One person moves this breaker truck in and out of its cubicle with a crank and an interlock knob, both on the front of a steel beam. The order of the steps matters, so it should be readable right between the two. Please design the plate that carries the text.

The beam's front is flat from 548 to 667 mm above the floor; beyond that it curves away. Measured from the truck's centre line, the crank's bearing block ends 106 mm to the left, and the knob, 54 mm across, begins 108 mm to the right. Fingers must still get round the knob. Nothing passes through the beam's face in between.

There is no load beyond an occasional wipe. The beam is powder coated and stays indoors, -25 to +40 °C. We build 300 trucks a year, with one plate each.

Between block and knob there is a flat field 214 mm wide and 119 mm high. The plate takes 145 x 91 mm of it. In height that leaves 14 mm to each of the beam's bends, so the plate lies flat over its whole area. In width 69 mm remain, to be shared between the bearing block and the fingers that grip the knob.

It is 1 mm aluminium, laser cut. The beam backs it everywhere, so it needs no stiffness of its own, and aluminium does not rust at the cut edges. At 300 a year a cutting tool would not pay. Paint gives a light ground for the text.

The plate has no holes: it is glued on. Screws would need threads in the beam and would take space from the text. The corners are rounded by 3 mm, so that they catch neither a sleeve nor a cleaning cloth.

The part in build123d (millimetres):

```python
"""Instruction plate, seen from the front: x runs to the right, y up, and the glued back lies on z = 0.

The origin is the plate's middle, 10 mm to the right of the truck's centre line and 607.5 mm above the floor.
"""

from build123d import *

LABEL_T = 1


def rect(w, h, r=0, at=(0, 0), turn=0):
    with BuildSketch() as s:
        with Locations(at):
            RectangleRounded(w, h, r, rotation=turn) if r else Rectangle(w, h, rotation=turn)
    return s.sketch


SKETCH_PLANES = {"X": (Plane.YZ, Vector(1, 0, 0)), "Y": (Plane.XZ, Vector(0, 1, 0)), "Z": (Plane.XY, Vector(0, 0, 1))}


def pad(sketch, start, end, along="Z", mode=Mode.ADD):
    """Extrudes between two coordinates. The sketch's (u, v) are (y, z) along X, (x, z) along Y and (x, y) along Z."""
    plane, way = SKETCH_PLANES[along]
    extrude(Pos(way * start) * (plane * sketch), end - start, dir=way, mode=mode)


with BuildPart() as p:
    pad(rect(145, 91, 3), 0, LABEL_T)

result = p.part
```
